Patients hold a small controller in bed, and its front needs a face they can press and nurses can wipe; 1,500 a year. The face lies in a recess 164 mm long, 63 mm wide along the grip and about 98 mm at the head. Positions are from the middle of the controller's cable end. A display shows through 66 × 37 mm centred at (0, 134), behind a clear pane 70 × 41 mm. Six key openings lie below it, turned lengthwise: four of 17 × 10 mm at (17, 101), (17, 81), (-8, 43) and (-24, 43), an oval of 15 × 11 mm at (13, 55) and a larger oval of 24 × 13 mm at (22, 25). In each, a switch button stands 0.2 mm above the recess floor and moves 0.25 mm.

Separate key caps would leave gaps that hold dirt. One closed film covers all six keys instead, and its only opening is the display's. The pane is bonded under the rim of that opening.

PET film stands up to wiping, but at 0.3 mm it is too stiff for a patient's key. Held all round a 17 × 10 mm opening, and with PET at 4 GPa, it takes about 6 N at its middle to bend the 0.4 mm it must move and nearly 5 N more to stretch, on top of the switch's own 3.5 N. The film is therefore 0.125 mm thick (`OVERLAY_T`). Stiffness in bending goes with the cube of the thickness, so bending takes about 0.4 N; stretching goes only with the thickness itself and still takes about 2 N. That is some 2.4 N in all, reckoned as a flat film, and less than the switch takes. Each key is embossed as a pillow 0.35 mm high with 45° flanks. The pillow can be felt without looking, and its hollow clears the button by 0.15 mm, so the film does not rest on the switch. Each pillow has the outline of the opening beneath it.

The outline is about 0.2 mm smaller than the recess all round, so the film drops in without buckling at the edge. It is formed and trimmed with its adhesive on, then pressed down by hand.

CAD program (CadQuery, mm):

```python
"""Handset overlay."""

import cadquery as cq


def pairs(*points):
    """Each point and its mirror image across x = 0."""
    return [(hand * p[0], *p[1:]) for p in points for hand in HANDS]


HANDS = (1, -1)  # +x side, -x side
ORIGIN = (0, 0)
OVERLAY_T = 0.125  # thin enough to give under a patient's finger
VIEW = (66, 37)
KEY_SIZES = {"square": (17, 10), "oval": (15, 11), "start": (24, 13)}
KEY_R, KEY_RISE = 2.5, 0.35  # the keys are pillows in the closed film
HAND_L, HAND_HALF, HAND_HEAD, HAND_NECK = 174, 36.5, 53.5, 96
HAND_RIM = 5
HAND_VIEW = (0, 134)
HAND_KEYS = {"square": [(17, 101), (17, 81), (-8, 43), (-24, 43)], "oval": [(13, 55)], "start": [(22, 25)]}


def inset(face, by):
    """The face's outline moved in."""
    rim = face.outerWire().offset2D(-by, "intersection")[0]
    return cq.Wire.assembleEdges(
        [
            cq.Edge.makeThreePointArc(e.startPoint(), e.positionAt(0.5), e.endPoint()) if e.geomType() == "OFFSET" else e
            for e in rim.Edges()
        ]
    )


def corners(face, *points):
    """The face's vertices nearest to those points."""
    return [min(face.Vertices(), key=lambda v: (v.Center() - cq.Vector(*p)).Length) for p in points]


def key_outline(kind):
    w, h = KEY_SIZES[kind]
    if kind == "square":
        return cq.Sketch().rect(w, h).vertices().fillet(KEY_R).reset()
    # an oval of four arcs
    rise = 0.425 * w * w / h
    return (
        cq.Sketch()
        .push([(0, h / 2 - rise)])
        .circle(rise)
        .reset()
        .push([(0, rise - h / 2)])
        .circle(rise, mode="i")
        .reset()
        .vertices()
        .fillet(oval_end(w, h, rise))
        .reset()
    )


def oval_end(w, h, rise):
    """The end radius that makes an oval of that flank radius w long."""
    return (rise * h - (w * w + h * h) / 4) / (2 * rise - w)


def hand_outline():
    """The hand controller at its seam."""
    heel, waist, shoulder, crown = (HAND_HALF, 4), (HAND_HALF, HAND_NECK - 6), (HAND_HEAD - 1, HAND_NECK + 3), (HAND_HEAD - 2, HAND_L - 6)
    seam = (
        cq.Workplane("XY")
        .moveTo(*pairs(heel)[1])
        .threePointArc(ORIGIN, heel)
        .lineTo(*waist)
        .lineTo(*shoulder)
        .threePointArc((HAND_HEAD + 0.5, HAND_VIEW[1]), crown)
        .threePointArc((0, HAND_L), pairs(crown)[1])
        .threePointArc((-HAND_HEAD - 0.5, HAND_VIEW[1]), pairs(shoulder)[1])
        .lineTo(*pairs(waist)[1])
        .close()
    )
    plan = cq.Face.makeFromWires(seam.val())
    plan = plan.fillet2D(10, corners(plan, *pairs(heel, shoulder, crown)))
    return plan.fillet2D(8, corners(plan, *pairs(waist)))


def overlay_blank(outline, view):
    window = (
        cq.Workplane("XY", origin=(*view, 0))
        .box(*VIEW, OVERLAY_T, centered=(True, True, False))
        .edges("|Z")
        .fillet(1)
    )
    return cq.Workplane("XY").add(outline).toPending().extrude(OVERLAY_T).cut(window)


def pillows(keys, z, turn=0):
    """The embossed keys, standing on that height."""
    outlines = [
        key_outline(kind).moved(cq.Location((*at, 0), (0, 0, turn)))
        for kind, spots in keys.items()
        for at in spots
    ]
    return cq.Workplane("XY", origin=(0, 0, z)).placeSketch(*outlines).extrude(KEY_RISE, taper=45)


def overlay(outline, view, keys, turn=0):
    """A closed film that wipes clean; the window is bonded under the rim of its one opening."""
    return (
        overlay_blank(outline, view)
        .union(pillows(keys, OVERLAY_T, turn))
        .cut(pillows(keys, 0, turn))
    )


def hand_film():
    return inset(hand_outline(), HAND_RIM + 0.2), HAND_VIEW, HAND_KEYS, 90


result = overlay(*hand_film())
```
